Dust and hands must not get up into the robot's body from below. On each side there is a long gap between the frame's floor and the outer cover, and one piece should close it.

Measured from the waist axis, the floor plate's edge is at y = 200 mm and the cover's side sheet has its inner face at y = 323. The cover's curved edge sheet, 2 mm thick like the side sheet, comes down at both ends, with outer corners at x = −330 and x = 415. The closing piece lies level with the floor's underside. The cover is taken off sideways for service and your piece should come away with it, so it may not be fixed to the floor.

It carries nothing but its own weight and a hand leaning on it. Indoors, 120 a year.

A flat rectangle does it, with a foam strip against dust: 741 × 122 mm in 2 mm DC01, the same thickness as the side sheet it is welded to, so the weld heats both alike.

The weld runs along its length, and it leaves with the cover. Toward the floor plate it stops 1 mm short. That gap lets the cover slide on and off without scraping the frame, and is too narrow for a finger. Left open, it would let dust through along the whole sheet, so the floor plate's designer is asked for a strip of soft closed-cell foam, 10 mm wide and 2 mm thick, glued along both long edges of the plate. It must lie flush with the plate's underside, because the sheet meets only the lowest 2 mm of the edge; the sheet presses it to 1 mm as the cover goes on. The plate as drawn still lacks this strip, and until it has one, the sheet keeps out hands but not dust. At the ends it fits just inside the edge sheet's 2 mm.

The piece weighs 1.4 kg. Its long outer edge is held by the weld, so a fold along the inner edge isn't needed for a leaning hand. It is laser-cut, without holes or bends, and both sides of the robot use the same blank.

CAD program (FreeCAD, mm):

```python
"""Cover belly. x is measured from the waist axis, and z = 0 is the floor's underside. y = 0 is a long edge of the sheet: it lies at y = 201 from the waist axis on one side of the robot, and at y = -323 on the other."""

import FreeCAD as App
import Part
from FreeCAD import Vector

COLUMN_TOP = 740
BASE_HEIGHT = 55
BASE_TOP = COLUMN_TOP + BASE_HEIGHT
OUTPUT = (360, 56)
TURNTABLE, TURNTABLE_Z = (410, 39), BASE_TOP + OUTPUT[1]
FLOOR_Z = TURNTABLE_Z + TURNTABLE[1]
FLOOR_HALF = 200
COVER = 2
COVER_HALF = 325
COVER_CORNERS = [(415, FLOOR_Z, 0), (482, 1050, 20), (428, 1787, 120), (136, 1787, 200), (-204, 1579, 1500), (-450, 1266, 20), (-450, 1063, 20), (-330, FLOOR_Z, 0)]

BELLY = COVER_HALF - COVER - FLOOR_HALF - 1  # the last 1 mm is for the foam strip on the floor plate's edge, pressed from 2


def make_cover_belly():
    x0, x1 = COVER_CORNERS[-1][0] + 2, COVER_CORNERS[0][0] - 2
    return Part.makeBox(x1 - x0, BELLY, COVER, Vector(x0, 0, 0))


result = make_cover_belly()
Part.show(result)
```
